A drone's nose camera sits between two identical upright cheeks; this is the cheek. The pilot sets the tilt by hand and it must stay put.

Datum: the camera's pivot, x aft, y up, in mm.
- Floor and roof lie at y -15.5 and +15.5.
- Each has a slot centred at x 7, 2.25 wide and 11.45 long with round ends. The floor's is 3 deep, the roof's 1.45.
- The camera body is 19 wide and 17 long. It has M2 threads in its side at the pivot and 6 aft of it.
- The screws in them have 3.0 shoulders, and spring washers 5.5 across press on the cheek with 24 N each.
- Tilt runs from level to 40 degrees up, with a positive stop at both ends.
- No rattle under rotor vibration.
- 4,000 a year.

The slots decide the thickness: 2 mm phenolic laminate has 0.25 mm to spare between their straight sides, but only 0.10 mm at the tabs' corners, which reach 0.4 mm into the round ends. Sheet over 2.1 mm thick won't enter, so it is gauged before routing. Routing gives the whole shape in one setting.

The pivot hole is 3.2 mm. A curved slot of the same width, at 6 mm radius, guides the second screw. When the nose rises this screw moves down, so the slot runs below the level position. Its end centres are set in by 0.95 degrees each, which allows for the shoulder's 0.1 mm play, and the stops fall at 0 and 40 degrees.

Tabs 10 mm wide reach 1.2 mm into the roof and 2.7 mm into the floor, short of both slots' depth. The load therefore rests on the shoulders beside them. These stand 31.08 mm apart in a 31 mm space, so floor and roof nip the plate and it cannot rattle. Round reliefs of 1.1 mm radius beside the tabs let the shoulders seat fully, where a cutter would otherwise leave a fillet.

The model, in build123d:

```python
"""Camera plate. x runs aft and y up from the camera's pivot."""

import math
from build123d import *

M3_CLEAR = 3.2
SIDE_T = 2
STANDOFF_L = 31
PIVOT_Y = -91
TILT_MOST = 40
LOCK_R = 6
SIDE_FRONT = -106
SIDE_REAR = -74
TAB_Y = -84
TAB_W = 10
TAB_UP = 1.2
TAB_DOWN = 2.7
RELIEF_R = 1.1
SIDE_NIP = 0.04
PIVOT_D = 3


def outline(corners):
    """A flat shape through corners (x, y, radius)."""
    with BuildSketch(mode=Mode.PRIVATE) as shape:
        with BuildLine():
            Polyline([c[:2] for c in corners], close=True)
        make_face()
        for x, y, r in corners:
            if r:
                fillet(shape.vertices().sort_by_distance((x, y, 0))[0], r)
    face = shape.face()
    return face if face.normal_at().Z > 0 else -face


front, rear, tab, high = SIDE_FRONT - PIVOT_Y, SIDE_REAR - PIVOT_Y, TAB_Y - PIVOT_Y, STANDOFF_L / 2 + SIDE_NIP
slack = math.degrees((M3_CLEAR - PIVOT_D) / 2 / LOCK_R)
with BuildPart() as plate:
    with BuildSketch():
        add(outline([(front, -high, 1), (rear, -high, 1), (rear - 4, 0, 20), (rear, high, 1), (front, high, 1)]))
        with Locations((tab, (TAB_UP - TAB_DOWN) / 2)):
            Rectangle(TAB_W, STANDOFF_L + TAB_UP + TAB_DOWN)
        with Locations([(tab + sx * (TAB_W / 2 + RELIEF_R), sy * high) for sx in (1, -1) for sy in (1, -1)]):
            Circle(RELIEF_R, mode=Mode.SUBTRACT)  # cutter reliefs beside the tabs
        Circle(M3_CLEAR / 2, mode=Mode.SUBTRACT)
        SlotArc(Edge.make_circle(LOCK_R, start_angle=slack - TILT_MOST, end_angle=-slack), M3_CLEAR, mode=Mode.SUBTRACT)
    extrude(amount=SIDE_T / 2, both=True)

result = plate.part
```
